Job: close the rear of a servo motor over its encoder, and carry the encoder's plug. Measure from the seat on the rear shield, and from the shaft axis.

The shield offers a spigot 90 mm across and 7 mm long with an O-ring of 2 mm cord, and four M4 threads 10.5 mm deep, 55 mm from the axis on the diagonals. Inside, the board is 54 mm across and its wires loop back to 43 mm behind the seat. The receptacle faces up: flange 39 mm square, M3 screws on a 32 mm square, a barrel 26 mm across reaching 5 mm below the flange and solder cups 11 mm below. A rubber gasket 2 mm thick, squeezed to 1.55 mm, seals the flange to the cover. Fifteen wires must pass to the receptacle.

Long hex keys pass on the diagonals, 100 mm from the axis. Room for the cover itself ends 77 mm behind the seat and 100 mm above the axis; only the receptacle and its plug stand higher. The cover meets spray and knocks, and comes off for service. 5,000 a year.

A cup with a plug pedestal on its side, thin walls and 5,000 pieces a year suits pressure die casting in A380. The cup draws along the axis, and one slide forms the way from the pedestal's top into the cup. Only the seat, the 90 mm register, the pedestal's top and the holes are machined.

The cup is 50 mm long with a 3.5 mm back, so 46.5 mm is free inside and the wire loop clears it. The pedestal is 44 mm square and 88.5 mm above the axis. Its opening leaves a boss at each M3 screw and narrows to 33 x 23 mm lower down, enough for the harness.

The screws stand outside the O-ring, so their holes need no seal. They sit on bosses 15 mm high, in scoops at the four corners. Pockets cored between the inner and outer walls avoid thick metal. Fins about 3 mm wide run along the outside, square to the four sides.

CAD program (CadQuery, mm):

```python
"""Encoder cover. The seat lies on z = 0 and the shaft axis is z; the cover reaches back toward minus z, and y is up."""

import math
import cadquery as cq

STOCK = 0.5
BLEND = 1.5  # inside corners of die castings
MOUTH_W, MOUTH_LONG = 0.9, 2  # the lead-in of each bore that an O-ring enters
COVER_BORE_D = 90
COVER_SPIGOT_LONG = 7
COVER_D, COVER_LONG, COVER_BACK, COVER_BASE = 130, 50, 47, 5
COVER_BODY_D, COVER_DISC_D, COVER_WALL = 120, 88, 3.5
COVER_DRAFT = 0.6
FIN_PITCH, FIN_GAP, FIN_GAPS = 6.5, 3.1, 11  # on each side
CORNER_WALL, SCOOP_R = 37.5, 6
COVER_SCREW_R, COVER_BOSS, COVER_CORE, COVER_HOLE = 55, 15, 4.2, 4.5
COVER_POCKET_END, PEDESTAL_POCKET = 30.5, (14.5, 21.5, 58.5)  # cored between its two walls and under the pedestal
HARNESS_STEP, HARNESS_LONG, HARNESS_W = 62, 33, 23
PEDESTAL, PEDESTAL_TOP, PEDESTAL_GAP = 44, 88.5, 2
PEDESTAL_AT = -PEDESTAL_GAP - PEDESTAL / 2
SIGNAL_PLUG = (34, 39, 32, 28, 26)  # YD28, 15 pins
PLUG_SCREW_THREAD, PLUG_SCREW_DRILL, PLUG_BOSS_R, PLUG_LAND = 7, 9, 3, 2


def polar(r, angle):
    return r * math.cos(math.radians(angle)), r * math.sin(math.radians(angle))


def pinwheel(x, y):
    return [(x, y), (-y, x), (-x, -y), (y, -x)]


def square(side):
    return pinwheel(side / 2, side / 2)


def lean(depth, angle):
    return depth * math.tan(math.radians(angle))


COVER_SCREWS = pinwheel(*polar(COVER_SCREW_R, 45))


def revolved(points):
    """A round piece about z, from its radii and heights; a third number rounds that corner."""
    section = cq.Sketch().polygon([p[:2] for p in points + points[:1]])
    for x, y, radius in (p for p in points if len(p) > 2):
        section = section.reset().vertices(cq.selectors.NearestToPointSelector((x, y, 0))).fillet(radius)
    return cq.Workplane("XZ").placeSketch(section).revolve(360, (0, 0, 0), (0, 1, 0))


def copies(shape, points):
    """The same shape at each of the points"""
    return cq.Workplane("XY").pushPoints(points).eachpoint(lambda loc: shape.moved(loc))


def core_pin(d, start, end, draft=2):
    """A cored hole, d across at its mouth."""
    return revolved([(0, start), (d / 2, start), (d / 2 - lean(abs(end - start), draft), end, BLEND), (0, end)])


def tapped(m, pitch, thread, drilled):
    """A blind tapped hole along +z, with the point of its drill."""
    core = round(m - pitch, 1) / 2
    return revolved([(0, 0), (m / 2, 0), (m / 2, thread), (core, thread), (core, drilled), (0, drilled + lean(core, 20))])


def pedestal_plane(height):
    """Level planes on the encoder cover's pedestal, looking up."""
    return cq.Plane(origin=(0, height, PEDESTAL_AT), xDir=(0, 0, 1), normal=(0, 1, 0))


def above(height):
    """All that stands higher than the pedestal may"""
    return cq.Workplane("XY").box(2 * COVER_D, COVER_D, 2 * COVER_D, centered=(True, False, True)).translate((0, height, 0))


def plug_room(plug):
    """The opening under a receptacle, with a boss for each of its screws"""
    side = plug[1] - 2 * PLUG_LAND
    boss = 5 + 2 * PLUG_BOSS_R
    return (
        cq.Sketch()
        .rect(side, side)
        .push(square(plug[2] + 5))
        .rect(boss, boss, mode="s")
        .reset()
        .vertices("not(<X or >X or <Y or >Y)")
        .fillet(PLUG_BOSS_R)
        .reset()
        .vertices("<X or >X or <Y or >Y")
        .fillet(1.4)
        .reset()
    )


def pedestal_core():
    """The way for the harness, from the pedestal's top into the cover"""
    room = (
        cq.Workplane(pedestal_plane(PEDESTAL_TOP + STOCK))
        .placeSketch(plug_room(SIGNAL_PLUG))
        .extrude(HARNESS_STEP - PEDESTAL_TOP - STOCK, taper=0.7)
    )
    harness = (
        cq.Workplane(pedestal_plane(HARNESS_STEP))
        .placeSketch(cq.Sketch().rect(HARNESS_LONG, HARNESS_W).vertices().fillet(2).reset())
        .extrude(COVER_BORE_D / 3 - HARNESS_STEP, taper=1.5)
    )
    return room.union(harness)


def cover_room():
    """The encoder's room"""
    return revolved([(0, STOCK), (COVER_BORE_D / 2 - 0.3, STOCK), (COVER_BORE_D / 2 - 1.6, COVER_WALL - COVER_LONG, 5), (0, COVER_WALL - COVER_LONG)])


def encoder_cover_casting():
    """The finned cup as it leaves the die."""
    rim, body, disc, side = COVER_D / 2, COVER_BODY_D / 2, COVER_DISC_D / 2, lean(COVER_BACK, COVER_DRAFT)
    gaps = [(k - FIN_GAPS // 2) * FIN_PITCH for k in range(FIN_GAPS)]
    casting = revolved([(0, STOCK), (rim, STOCK), (rim - side, 2.5 - COVER_BACK, 1.5), (body + 1, -COVER_BACK, 1.5),
                        (disc, -COVER_LONG, 20), (0, -COVER_LONG)])

    # fins run square to the four sides
    places = [
        cq.Location((0, 0, 0), (0, 0, 1), face) * cq.Location((x, math.sqrt(body**2 - x**2) + 6, 0))
        for face in (0, 90, 180, 270)
        for x in gaps
        if face or abs(x) > PEDESTAL / 2
    ]
    fins = cq.Sketch().push(places).rect(FIN_GAP, 12).reset().vertices().fillet(1.2).reset()
    # the four corners are cut back for the screws
    corners = cq.Sketch().push(square(2 * CORNER_WALL + 30)).rect(30, 30).reset().vertices().fillet(2).reset()
    casting = casting.cut(
        cq.Workplane("XY", origin=(0, 0, -COVER_BASE))
        .placeSketch(fins, corners)
        .extrude(-COVER_LONG, taper=-COVER_DRAFT)
    )

    # a boss in each corner, and a scoop behind it for the screw's head
    boss = cq.Solid.makeCone(SCOOP_R - 1.2, SCOOP_R - 1, COVER_BOSS - COVER_BASE, cq.Vector(0, 0, -COVER_BOSS))
    scoop = cq.Solid.makeCone(SCOOP_R + side, SCOOP_R, COVER_LONG, cq.Vector(0, 0, -COVER_BOSS - COVER_LONG))
    casting = casting.union(copies(boss, COVER_SCREWS)).cut(copies(scoop, COVER_SCREWS))
    # leads for the drill
    casting = casting.cut(copies(core_pin(COVER_CORE, STOCK, COVER_WALL - COVER_BOSS).val(), COVER_SCREWS))

    pedestal = (
        cq.Workplane("XY", origin=(0, 0, -PEDESTAL_GAP))
        .center(0, PEDESTAL_TOP - 10)
        .rect(PEDESTAL + side, 50)
        .extrude(-PEDESTAL, taper=COVER_DRAFT)
    )
    casting = casting.union(pedestal.cut(above(PEDESTAL_TOP + STOCK)))

    # between the two walls
    inner, outer, top = PEDESTAL_POCKET
    pockets = (
        cq.Sketch()
        .circle(body - COVER_WALL)
        .circle(COVER_BORE_D / 2 + COVER_WALL, mode="s")
        .push(square(2 * COVER_POCKET_END + 30))
        .rect(30, 30, mode="s")
        .reset()
        .push([(0, top - 5)])
        .rect(2 * outer, 10)
        .reset()
        .clean()
        .push([(0, COVER_D / 2)])
        .rect(2 * inner, COVER_D, mode="s")
        .reset()
        .clean()
        .vertices()
        .fillet(2)
        .reset()
    )
    casting = casting.cut(
        cq.Workplane("XY", origin=(0, 0, STOCK))
        .placeSketch(pockets)
        .extrude(COVER_WALL - COVER_BACK - STOCK, taper=1.2)
    )
    return casting.cut(cover_room()).cut(pedestal_core())


bore = COVER_BORE_D / 2
# seat and register
seat = revolved([(0, 2), (COVER_D, 2), (COVER_D, 0), (bore + MOUTH_W, 0), (bore, -MOUTH_LONG), (bore, -COVER_SPIGOT_LONG - 1), (0, -COVER_SPIGOT_LONG - 1)])
screw_holes = cq.Workplane("XY").pushPoints(COVER_SCREWS).circle(COVER_HOLE / 2).extrude(-COVER_BOSS - 1)
plug_screw = tapped(3, 0.5, PLUG_SCREW_THREAD, PLUG_SCREW_DRILL).rotate((0, 0, 0), (1, 0, 0), 90).val()
plug_screws = copies(plug_screw, [(x, PEDESTAL_TOP, PEDESTAL_AT + z) for x, z in square(SIGNAL_PLUG[2])])

result = (
    encoder_cover_casting()
    .cut(seat)
    .cut(above(PEDESTAL_TOP))
    .cut(screw_holes)
    .cut(plug_screws)
)
```
